This shaft swings the shear knife of a timber grapple. From the front face of the jaw, going back, it runs in a bronze bush of 90 mm bore from 0 to 90 mm and in one of 60 mm bore from 214 to 284 mm. Between them two 20 mm thick levers, at 113 to 133 and 185 to 205 mm, together drive it with 27 kNm. Ahead of the face, a bronze thrust washer fills the first 2 mm; a holder welded to the shaft and the knife, with a 90.4 mm hole, take up 2 to 47 mm. The shaft must go in from the front, through bushes and levers that are already in place, and be held from behind by a 68 mm washer. It works in mud and sawdust; 40 are made a year.

Everything follows from 27 kNm and from fitting the shaft from the front, so each section back must be no larger than the one before: 89.8 mm journal, 89.6 mm spline, 59.8 mm tail. The journals have 0.2 mm of play in their bushes before these are pressed in, and a little less after.

A key won't do: 27 kNm at 45 mm radius is 600 kN, or 300 kN on each 20 mm lever. A spline of 42 teeth, module 2, spreads it round the shaft.

The hob runs out in a neck 80 mm across and 24 mm wide, just below the teeth's roots. All the torque passes it: 16 × 27e6 / (π × 80³) = 270 MPa of shear. S355 would yield at about 200; tempered 42CrMo4 bears about 375. It cracks beside a weld made cold, though, so the shaft is heated to about 300 °C before the holder is welded on, and cools slowly under a blanket.

The bar is turned, hobbed, and ground on both journals. The front end stands 86 mm out and centres holder and knife. The tail ends 0.5 mm behind its bush, so the washer, on an M16 thread, leaves that much end play.

CAD program (build123d, mm):

```python
"""Knife hub. The knife's shaft; z = 0 is the front face of the jaw, and z runs forward."""

import math
from build123d import *

def polar(radius, angle, centre=(0, 0)):
    return (centre[0] + radius * math.cos(math.radians(angle)), centre[1] + radius * math.sin(math.radians(angle)))


PLATE = 20
RIGHT_HALF = 280
LEVER_INNER, EYE_W, SIDE_PLAY = 75, 50, 1
LEVER_OUTER = LEVER_INNER + PLATE + EYE_W + 2 * SIDE_PLAY
LEVER_END = LEVER_OUTER + PLATE
YOKE_INNER = LEVER_INNER - SIDE_PLAY
HUB_D = 90
HUB_PROUD = 86
SPLINE_MODULE, SPLINE_TEETH, SPLINE_SHIFT, SPLINE_PLAY = 2, 42, 0.4, 0.1
SPLINE_D, SPLINE_NECK = SPLINE_MODULE * (SPLINE_TEETH + 2 + 2 * SPLINE_SHIFT), (80, 24, 5)  # the hob runs out in the neck: diameter, width, radius
SPLINE_START, SPLINE_END = LEVER_END - RIGHT_HALF, YOKE_INNER - RIGHT_HALF + 0.5
FRONT_BUSH, REAR_BUSH, REAR_SEAT_L = (HUB_D, 100, 90), (60, 80, 70), 78  # bore, outside, length
SHAFT_END = YOKE_INNER - RIGHT_HALF - REAR_SEAT_L - 0.5
SHAFT_THREAD = (16, 2, 30)
MODULE = 6
BACKLASH = 0.3


def half_section(outside, inside=None):
    """Half of a turned piece's section, from (diameter, z) points."""
    inside = inside or [(0, outside[0][1]), (0, outside[-1][1])]
    with BuildSketch(Plane.XZ, mode=Mode.PRIVATE) as section:
        Polygon(*[(d / 2, z) for d, z in (*outside, *reversed(inside))], align=None)
    return section.sketch


def gear(teeth, shift, module=MODULE, backlash=BACKLASH, relief=0):
    """Involute teeth of 20 degrees, the first on +x. relief moves tips and roots outward, for a splined hole."""
    pitch_r, pressure = module * teeth / 2, math.radians(20)
    base_r, tip_r, root_r = pitch_r * math.cos(pressure), pitch_r + module * (1 + shift) + relief, pitch_r - module * (1.25 - shift) + relief
    involute = lambda angle: math.tan(angle) - angle
    thick = module * (math.pi / 2 + 2 * shift * math.tan(pressure)) - backlash
    half = lambda r: math.degrees(thick / 2 / pitch_r + involute(pressure) - involute(math.acos(min(base_r / r, 1))))
    foot_r = max(base_r, root_r + 0.3 * module)
    flank = [foot_r + (tip_r - foot_r) * f for f in (0, 0.1, 0.3, 0.6, 1)]
    root_half = half(foot_r) + math.degrees(0.25 * module / root_r)
    with BuildLine(mode=Mode.PRIVATE) as tooth:
        for side in (-1, 1):
            Spline(*[polar(r, side * half(r)) for r in flank])
            RadiusArc(polar(foot_r, side * half(foot_r)), polar(root_r, side * root_half), side * 0.45 * module)
        ThreePointArc(*[polar(tip_r, k * half(tip_r)) for k in (-1, 0, 1)])
        ThreePointArc(*[polar(root_r, angle) for angle in (root_half, 180 / teeth, 360 / teeth - root_half)])
    return Face(Wire([edge.rotate(Axis.Z, 360 * k / teeth) for k in range(teeth) for edge in tooth.edges()]))


def tapping(at, way, d, pitch, depth):
    """A blind thread, drilled three pitches deeper."""
    core = depth + 3 * pitch
    section = half_section([(d, 0), (d, depth), (d - pitch, depth), (d - pitch, core)], [(0, 0), (0, core + (d - pitch) / 2 / math.tan(math.radians(59)))])
    return Plane(at, z_dir=way).location * Solid.revolve(section.face(), 360, Axis.Z)


def tapped(*sizes):
    add(tapping(*sizes), mode=Mode.SUBTRACT)


JOURNAL_PLAY = 0.2  # before the bushes are pressed in
JOURNAL_D, TAIL_D = FRONT_BUSH[0] - JOURNAL_PLAY, REAR_BUSH[0] - JOURNAL_PLAY
NECK_Z = SPLINE_START + SPLINE_NECK[1] / 2
HUB_OUTSIDE = [(TAIL_D - 4, SHAFT_END), (TAIL_D, SHAFT_END + 2), (TAIL_D, SPLINE_END), (SPLINE_D - 3, SPLINE_END), (SPLINE_D, SPLINE_END + 1.5), (SPLINE_D, NECK_Z), (JOURNAL_D, NECK_Z), (JOURNAL_D, HUB_PROUD - 3), (JOURNAL_D - 6, HUB_PROUD)]

neck_d, neck_w, neck_r = SPLINE_NECK
with BuildPart() as hub:
    revolve(half_section(HUB_OUTSIDE), Axis.Z)
    with BuildSketch(Plane.XZ):
        with Locations((neck_d / 2 + neck_r, NECK_Z)):
            SlotOverall(neck_w, 2 * neck_r, rotation=90)
    revolve(axis=Axis.Z, mode=Mode.SUBTRACT)
    with BuildSketch(Plane.XY.offset(SPLINE_END)):
        Circle(HUB_D / 2 + 1)
        add(gear(SPLINE_TEETH, SPLINE_SHIFT, SPLINE_MODULE, SPLINE_PLAY), mode=Mode.SUBTRACT)
    extrude(amount=NECK_Z - SPLINE_END, mode=Mode.SUBTRACT)
    tapped((0, 0, SHAFT_END), (0, 0, 1), *SHAFT_THREAD)

result = hub.part
```
